- Closes the opening in a steel case floor over a 40 mm fan, so that the fan, which blows out at the front, cannot draw air in sideways.
- Datum: the opening's inner corner, at the floor's outer face; x to the front, y across. The opening is 60.2 × 41.6 and has floor along two edges only, x = 0 and y = 0. The floor is 0.76 thick.
- The fan fills x 3.4 to 59.4 and y 0 to 40, and comes within 0.1 of the floor's outer face. Its corners are rounded by 3.
- Nothing may stand outside the floor's outer face, which slides along a bay.
- Pegs of 1.6 diameter and 0.4 high stand on the floor's inner face, ready for peening, at (−2.8, 28.1), (−2.8, 6.7), (13.2, −2), (33.7, −2) and (54.2, −2).
- A front panel begins at x = 59.4. Its flange lies against the floor's inner face from x = 56.8, between y = −26.9 and −0.6, and a tongue runs back from it to x = 22.2, no nearer than y = −5.9.
- A standoff stands on the floor's inner face at (−7.4, 35.1); the floor swells round it to 7 diameter.
- The cover's wall bounds the opening at y = 40.8.
- Fan pressure up to 900 Pa, as suction inside the case; air to 60 °C.
- 100,000 a year.

Only 0.1 mm is left between the fan and the outside of the case, so the plate is 0.1 mm stainless 430. The load is small: 900 Pa over 40 × 56 mm is 2 N, and it draws the plate on to the fan, which bears it.

The main face lies flush with the floor's outside. Along the two edges where there is floor, flanges step down by its 0.76 mm thickness and lie against its inner face, where five 1.9 mm holes drop over the pegs. The step is a slope with 0.2 mm inside radii, a shallow form that thin strip takes in a progressive die.

The side flange is split by an 8 mm gap. There the strip carries the plate through the die, so the carrier never crosses a formed step. The front edge stops 0.3 mm short of the panel.

The main face runs on past the fan to y = 40.6, 0.2 mm short of the cover's wall. If it ended with the fan at y = 40, it would leave a slit of 0.8 × 60 mm, through which the fan could draw air from outside. Where no flange steps down, over the last 9 mm of the rear edge, in the side flange's gap and at its front end, the face runs to 0.2 mm from the floor's edge. The holes let the plate shift by 0.15 mm on its pegs, so it clears both floor and wall. The reliefs beside the flanges stay open: 1.6 mm square at the inner corner and four slots of 0.5 × 1.6 mm, 6 mm² in all.

The part in CadQuery (millimetres):

```python
"""Fan plate, drawn from the case's origin.

The brief's datum is at (193.8, 31.9, 40.2); x and y run as in the brief, and z points out of the case.
"""

import math
import cadquery as cq

L, W = 254, 73.5
T = 0.76  # thickness of the floor and of the cover's wall
FAN = 40
PLATE_T = 0.1
H = FAN + 2 * PLATE_T  # the fan fills windows in floor and roof, and a plate closes each
UNDER = H - T
FAN_FRONT = L - T

WINDOW_X, WINDOW_Y = 193.8, 31.9
PEGS = [(191, 60), (191, 38.6), (207, 29.9), (227.5, 29.9), (248, 29.9)]
PEG_HOLE = 1.9
PLATE_GAP = (213, 221)
EDGE_GAP = 0.2  # from the main face to the floor's edge and to the cover's wall


def left_side(corners, t, r):
    """Points along the left side of a bent strip: its ends, and the two ends of each bend."""

    def beside(point, along):
        return (point.x - along.y * t / 2, point.y + along.x * t / 2)

    points = [beside(corners[0], (corners[1] - corners[0]).normalized())]
    for a, b, c in zip(corners, corners[1:], corners[2:]):
        arrive, leave = (b - a).normalized(), (c - b).normalized()
        setback = (r + t / 2) * math.tan(arrive.getAngle(leave) / 2)
        points.append(beside(b - arrive * setback, arrive))
        points.append(beside(b + leave * setback, leave))
    points.append(beside(corners[-1], (corners[-1] - corners[-2]).normalized()))
    return points


def bent(axis, line, start, end, t=T, r=None):
    """Strip bent to a middle line, from start to end along an axis."""
    plane, offset = {"x": ("YZ", start), "y": ("XZ", -end), "z": ("XY", start)}[axis]
    corners = [cq.Vector(*p) for p in line]
    out = left_side(corners, t, r or t)
    back = left_side(corners[::-1], t, r or t)
    strip = cq.Workplane(plane).workplane(offset=offset).moveTo(*out[0])
    for side in (out, back):
        if side is back:
            strip = strip.lineTo(*side[0])
        for arrive, leave in zip(side[1:-1:2], side[2:-1:2]):
            strip = strip.lineTo(*arrive).tangentArcPoint(leave, relative=False)
        strip = strip.lineTo(*side[-1])
    return strip.close().extrude(end - start)


def block(x0, x1, y0, y1, z0, z1):
    return cq.Workplane("XY").box(x1 - x0, y1 - y0, z1 - z0, centered=False).translate((x0, y0, z0))


top, low = H - PLATE_T / 2, UNDER - PLATE_T / 2
x, y, end, far, last = WINDOW_X + 0.9, WINDOW_Y + 0.9, FAN_FRONT - 0.3, W - T - EDGE_GAP, PEGS[-1][0] + 2.2
plate = block(x + 0.7, end, y + 0.7, far, H - PLATE_T, H)
# joggled flanges that lie under the floor
plate = plate.union(
    bent("y", [(x + 1, top), (x, top), (x - 0.55, low), (x - 6, low)], y + 0.7, 63, PLATE_T, 0.2)
)
# where no flange steps down, the face runs on to the floor's edge
plate = plate.union(block(WINDOW_X + EDGE_GAP, x + 1, 63.5, far, H - PLATE_T, H))
for x0, x1 in ((x + 0.7, PLATE_GAP[0]), (PLATE_GAP[1], last)):
    plate = plate.union(
        bent("x", [(y + 1, top), (y, top), (y - 0.55, low), (y - 5.2, low)], x0, x1, PLATE_T, 0.2)
    )
for x0, x1 in ((PLATE_GAP[0] + 0.5, PLATE_GAP[1] - 0.5), (last + 0.5, end)):
    plate = plate.union(block(x0, x1, WINDOW_Y + EDGE_GAP, y + 1, H - PLATE_T, H))
plate = plate.cut(
    cq.Workplane("XY", origin=(0, 0, UNDER)).pushPoints(PEGS).circle(PEG_HOLE / 2).extrude(-PLATE_T)
)

result = plate
```
